A casting press may close only while the spray arm is out of its die. The arm's 40 mm shaft turns with it, and this part tells an inductive switch where the arm is: on from 115° to the hard stop at 124.5°, off in the working positions below. The switch senses steel up to 3 mm away. Its face is 53 mm from the shaft's axis, and its own line passes 9 mm to one side of that axis. Similar parts sit 10 mm away along the shaft, and the whole stack is clamped endways between 56 mm rings. The signal's start is set on each press; 60 a year.

The signal must last, not just blink, so the lobe needs a dwell. The arm stays in the zone for 9.5°; I give the lobe 15° at full height, which still covers the switch at the hard stop.

Its radius is 52 mm. On the switch's offset line that leaves a gap of 1.8 mm, inside the 3 mm range. The rest of the disc has a radius of 44 mm and stays 9.9 mm away, well out of range. Both ends of the lobe are rounded to 16 mm, so the signal comes up to 8° before full height, and the setting must allow for that.

The part is cut by laser from 4 mm mild steel, which the switch senses well, and zinc-plated against the mist. The bore is a plain 40.4 mm without a keyway: the cam is turned to its angle and then clamped.

The model, in FreeCAD:

```python
"""Interlock cam. Its lobe dwells under the switch for as long as the head is out of the die, up to the stop."""

import math
import FreeCAD as App
import Part
from FreeCAD import Vector


def polar(radius, degrees):
    a = math.radians(degrees)
    return Vector(radius * math.cos(a), radius * math.sin(a), 0)


INTERLOCK_DWELL = 15
SWITCH_CAM_T = 4
SWITCH_CAM_D = 88
SWITCH_LOBE = 52


def arc_of(centre, radius, start, end):
    return Part.Arc(*[centre + polar(radius, a) for a in (start, (start + end) / 2, end)]).toShape()


lobe_r = 16
mid_r = SWITCH_LOBE - lobe_r
lobe_wire = Part.Wire([
    arc_of(Vector(), SWITCH_LOBE, -INTERLOCK_DWELL, 0),
    arc_of(polar(mid_r, 0), lobe_r, 0, 180),
    arc_of(Vector(), mid_r - lobe_r, 0, -INTERLOCK_DWELL),
    arc_of(polar(mid_r, -INTERLOCK_DWELL), lobe_r, 180 - INTERLOCK_DWELL, 360 - INTERLOCK_DWELL),
])
lobe = Part.Face(lobe_wire).extrude(Vector(0, 0, SWITCH_CAM_T))

cam = Part.makeCylinder(SWITCH_CAM_D / 2, SWITCH_CAM_T).fuse(lobe).removeSplitter()
cam = cam.cut(Part.makeCylinder(40.4 / 2, SWITCH_CAM_T + 2, Vector(0, 0, -1)))

result = cam.removeSplitter()
Part.show(result)
```
